Please design the cross member for the floor bed of a welding positioner. The bed has two long side tubes, 80 mm high, with 540 mm between their inner faces. Three cross members join them, at mid-length and 690 mm to either side.

The top must lie level with the side tubes, because plates rest on it. Over each outer member, a 15 mm column plate and a 5 mm deck plate meet edge to edge on the member's centre line, and both need support there. Nothing may hang below the side tubes.

The worst case is a fully loaded column bearing on one member: allow 5 kN at its middle. The bed is welded and painted, and stands indoors among spatter. We need 600 a year.

The member has to fill a 540 mm gap, carry 5 kN, and give two plate edges a shared seat. I take 80 x 80 x 4 box tube in S235, sawn square to 540 mm. Its height matches the side tubes, so top and bottom come level without packing. Its corners are rounded by 6 mm, so the flat top leaves each plate 34 mm of support from the centre line.

As a simple beam it sees 5,000 x 540 / 4 = 675 N m. With a section modulus of about 28,300 mm³ that is 24 MPa, a tenth of the steel's yield strength. Width and fit settle the size, not strength.

Both ends are welded against the side tubes, which would seal the air inside. One 6.6 mm hole in the lower wall, 108 mm from the middle, lets it escape during welding. The upper wall stays whole under the plates.

The part in CadQuery (millimetres):

```python
"""Bed cross tube."""

import cadquery as cq

BED_W = 700
TUBE = 80
TUBE_WALL = 4


def box_tube(length, w, h, wall):
    """Along X about its middle."""
    bore = cq.Workplane("XY").box(length, w - 2 * wall, h - 2 * wall).edges("|X").fillet(0.5 * wall)
    return cq.Workplane("XY").box(length, w, h).edges("|X").fillet(1.5 * wall).cut(bore)


length = BED_W - 2 * TUBE
size = TUBE
wall = TUBE_WALL

vent = cq.Workplane("XY", origin=(length / 5, 0, -size / 2)).circle(6.6 / 2).extrude(wall)  # vent for welding
tube = box_tube(length, size, size, wall).cut(vent)

result = tube
```
